Please design the bracket that holds the leads where they leave a robot's turret for its swinging arm. It goes on an upright cast pad, about 18 mm wide, with two M5 threads 13 deep. Take the upper one as zero, x to the front, z up and y out from the pad; the lower one is at x 4.0, z -38.3.

It carries:
- a conduit fitting, M32 x 1.5, upright at x 12.8, y 43, with its hexagon seated at z 18.6; the conduit leaves its top, 55 higher. Hexagon and locknut are 41 across flats, and the nut needs a spanner from below;
- two cable clips, each on an M5 screw along y, at x -17.2, z -6.4 and -36.4. There is free air behind them.

The conduit sways with the arm; allow 50 N in any direction at the fitting. The hall is dusty, with some splashes. Yearly need: 300.

One upright face and one level face make an angle, so I laser-cut a blank from DC01 sheet, bend it once and paint it.

The sheet is 4.76 mm thick. That gives the clip screws about six turns of thread in the sheet itself, so nobody has to hold nuts behind it. The conduit pulls at the fitting's top, 43 out from the pad and 55 above the shelf, so in the worst direction its lever is √(43² + 55²) = 70 mm. At the shelf's root 50 N makes 50 × 70 / (48 × 4.76² / 6) = 19 MPa, and DC01 bears about 140 before it yields.

The shelf is 48 wide, because the locknut measures 47.3 across its corners and should bear all round. Its hole is Ø32.5. At 43 mm from the pad the nut keeps at least 14 mm to the leg, enough for a spanner. The inner bend radius is 4 mm.

The leg is 62 wide, 14 more than the shelf, and that extra strip carries the clips beside the pad. It stops 5 mm below the bend, so that the bend runs across the shelf's width only. The outer corners are rounded for the leads' sake.

The model, in build123d:

```python
"""Harness bracket. z = 0 on the pad and z looks out from it, x to the front and y down; the pad's upper thread is at x 77.2, y -421.4."""

import math
from typing import NamedTuple
from build123d import *

SHOULDER_X, SHOULDER_Z = 200, 415
FINE_PITCH = {8: 1, 12: 1.5, 25: 1.5, 32: 1.5}  # of grease plugs, glands and conduit fittings
PITCH = {3: 0.5, 4: 0.7, 5: 0.8, 6: 1, 8: 1.25, 10: 1.5, 12: 1.75}
TAP_DRILL = {3: 2.5, 4: 3.3, 5: 4.2, 6: 5, 8: 6.8, 10: 8.5, 12: 10.2}
CLEAR = {3: 3.4, 4: 4.5, 5: 5.5, 6: 6.6, 8: 9, 10: 11, 12: 13.5, 16: 18}
DRILL_POINT = 140


def polar(r, angle, centre=(0, 0)):
    return (centre[0] + r * math.cos(math.radians(angle)), centre[1] + r * math.sin(math.radians(angle)))


def grid(us, vs):
    return [(u, v) for u in us for v in vs]


def flipped(points):
    return [(u, -v) for u, v in points]


WAY = {"+X": (1, 0, 0), "-X": (-1, 0, 0), "+Y": (0, 1, 0), "-Y": (0, -1, 0), "+Z": (0, 0, 1), "-Z": (0, 0, -1)}
CUT = Mode.SUBTRACT


def sign(way):
    return 1 if way[0] == "+" else -1


def point(way, level, at=(0, 0)):
    return {"X": (level, at[0], at[1]), "Y": (at[0], level, at[1]), "Z": (at[0], at[1], level)}[way[-1]]


def seat(way, level, at=(0, 0), turn=0):
    """The place on a face whose z looks along way."""
    return Plane(point(way, level, at), (0, 1, 0) if way[-1] == "X" else (1, 0, 0), WAY[way]).location * Location((0, 0, 0), (0, 0, turn))


def polygon(corners):
    """A sketch through corners (u, v) or (u, v, radius)."""
    with BuildSketch() as sketch:
        with BuildLine():
            Polyline([c[:2] for c in corners], close=True)
        make_face()
        for u, v, *radius in corners:
            if radius and radius[0]:
                fillet(sketch.vertices().sort_by_distance((u, v, 0))[0], radius[0])
    return sketch.sketch


def wrap(circles):
    """A band laid anticlockwise round circles (u, v, r): each circle with the angles at which the band meets and leaves it."""
    leave = [math.degrees(math.atan2(b[1] - a[1], b[0] - a[0]) - math.acos((a[2] - b[2]) / math.dist(a[:2], b[:2]))) for a, b in zip(circles, circles[1:] + circles[:1])]
    return [(c, leave[k - 1], leave[k - 1] + (leave[k] - leave[k - 1]) % 360) for k, c in enumerate(circles)]


def oval(circles):
    """The sketch inside that band."""
    with BuildSketch() as sketch:
        if len(circles) == 1:
            with Locations(Pos(*circles[0][:2]) * Rot(Z=-35)):
                Circle(circles[0][2])
        else:
            arcs = [[polar(c[2], angle, c) for angle in (a, (a + b) / 2, b)] for c, a, b in wrap(circles)]
            with BuildLine():
                for k, arc in enumerate(arcs):
                    Line(arcs[k - 1][2], arc[0])
                    ThreePointArc(*arc)
            make_face()
    return sketch.sketch


def sector(r0, r1, a0, a1, back=0):
    """The sketch of a piece of a ring; its ends lie parallel to the radii at a0 and a1, and back from them."""
    shorter = lambda r: math.degrees(math.asin(back / r))
    inner, outer = ([polar(r, angle) for angle in (a0 + shorter(r), (a0 + a1) / 2, a1 - shorter(r))] for r in (r0, r1))
    with BuildSketch() as sketch:
        with BuildLine():
            ThreePointArc(*outer)
            Line(outer[2], inner[2])
            ThreePointArc(*inner)
            Line(inner[0], outer[0])
        make_face()
    return sketch.sketch


def prism(axis, start, end, sketch, draft=0, edge=0, mode=Mode.ADD):
    """Extrudes a sketch along an axis, with draft, and rounds the far edge."""
    way = ("+" if end > start else "-") + axis
    face = sketch.face().mirror(Plane.XZ) if way in ("-X", "+Y", "-Z") else sketch.face()
    with BuildPart() as feature:
        extrude(face if face.normal_at().Z > 0 else -face, abs(end - start), taper=draft)
        if edge:
            fillet(feature.faces().sort_by(Axis.Z)[-1].outer_wire().edges(), edge)
    add(feature.part.moved(seat(way, start)), mode=mode)


def spun(profile):
    """The solid of revolution about z of a profile (r, z) or (r, z, radius)."""
    with BuildPart() as feature:
        revolve(polygon(profile).face().moved(Plane.XZ.location), Axis.Z)
    return feature.part


class Holes(NamedTuple):
    """Holes from the face at level. kind: drill, flat, ream, tap or fine (tap); sink: diameter and height of a counterbore or spot face above that level; cone: a countersink's diameter."""

    way: str
    level: float
    at: list
    d: float
    depth: float
    kind: str = "drill"
    through: bool = False
    sink: tuple = None
    cone: float = 0

    @property
    def pitch(self):
        return {"tap": PITCH, "fine": FINE_PITCH}.get(self.kind, {}).get(self.d, 0)

    @property
    def drill(self):
        return {"tap": TAP_DRILL.get(self.d), "ream": round(self.d - 0.2, 1)}.get(self.kind, self.d - self.pitch)

    @property
    def drilled(self):
        return self.depth + (0 if self.through else 1 if self.kind == "ream" else 2 * self.pitch)

    @property
    def tip(self):
        return 0 if self.kind == "flat" else self.drill / 2 / math.tan(math.radians(DRILL_POINT / 2))

    def solids(self):
        r, up = self.d / 2, self.sink[1] if self.sink else 0.5
        mouth = [(self.sink[0] / 2, up), (self.sink[0] / 2, 0), (r, 0)] if self.sink else [(self.cone / 2 + up, up), (r, r - self.cone / 2)] if self.cone else [(r, up)]
        step = [] if self.kind in ("drill", "flat") else [(self.drill / 2, -self.depth), (self.drill / 2, -self.drilled)]
        end = [(r, -self.depth - 1), (0, -self.depth - 1)] if self.through else [(r, -self.depth), *step, (0, -self.drilled - self.tip)]
        hole = spun([(0, up), *mouth, *end])
        return [hole.moved(seat(self.way, self.level, p)) for p in self.at]

    def threads(self):
        return [thread(self.d, point(self.way, self.level, p), point(self.way, self.level - sign(self.way) * self.depth, p), pitch=self.pitch) for p in self.at] if self.pitch else []


def machine(cuts):
    """Takes the named faces, bores and holes out of the part that is being built."""
    for cut in cuts.values():
        add(cut.solids(), mode=CUT)


def thread(d, start, end, male=False, pitch=None):
    return {"male": male, "d": d, "pitch": pitch or PITCH[d], "from": list(start), "to": list(end)}


FITTING_THREAD = 32
SHOULDER = (SHOULDER_X, SHOULDER_Z)
SHOULDER_FAR = 66
BRACKET_Y = SHOULDER_FAR + 1
BRACKET_BOLTS = [polar(123, angle, SHOULDER) for angle in (177, 195)]
THICK_SHEET = 4.76
BRACKET_X, BRACKET_FOOT, SHELF_Z, SHELF_BEND, SHELF_HALF = 52, 366, 440, 4, 24
CONDUIT_FOOT, TURRET_CLIPS = (90, 110), grid((60,), (385, 415))
SHELF_X, SHELF_OUT = (CONDUIT_FOOT[0] - SHELF_HALF, CONDUIT_FOOT[0] + SHELF_HALF), CONDUIT_FOOT[1] - BRACKET_Y
BRACKET_KNEE = SHELF_Z - THICK_SHEET - SHELF_BEND
BRACKET_CUTS = {
    "bolts": Holes("+Z", THICK_SHEET, flipped(BRACKET_BOLTS), CLEAR[5], THICK_SHEET, through=True),
    "clip bolts": Holes("+Z", THICK_SHEET, flipped(TURRET_CLIPS), 5, THICK_SHEET, "tap", True),
}


def bracket_leg():
    return polygon([(BRACKET_X, -BRACKET_KNEE + 5, 5), (SHELF_X[0], -BRACKET_KNEE + 5), (SHELF_X[0], -BRACKET_KNEE), (SHELF_X[1], -BRACKET_KNEE), (SHELF_X[1], -BRACKET_FOOT, 10), (BRACKET_X, -BRACKET_FOOT, 10)])


def bracket_shelf():
    """By x and the height above the pad."""
    root, end = THICK_SHEET + SHELF_BEND, SHELF_OUT + SHELF_HALF
    with BuildSketch() as sketch:
        add(polygon([(SHELF_X[0], root), (SHELF_X[1], root), (SHELF_X[1], end, 15), (SHELF_X[0], end, 15)]))
        add(oval([(CONDUIT_FOOT[0], SHELF_OUT, FITTING_THREAD / 2 + 0.25)]), mode=CUT)
    return sketch.sketch


with BuildPart() as bracket:
    prism("Z", 0, THICK_SHEET, bracket_leg())
    prism("X", *SHELF_X, sector(SHELF_BEND, SHELF_BEND + THICK_SHEET, 180, 270).moved(Pos(-BRACKET_KNEE, THICK_SHEET + SHELF_BEND)))
    prism("Y", -SHELF_Z, THICK_SHEET - SHELF_Z, bracket_shelf())
    machine(BRACKET_CUTS)

result = bracket.part
```
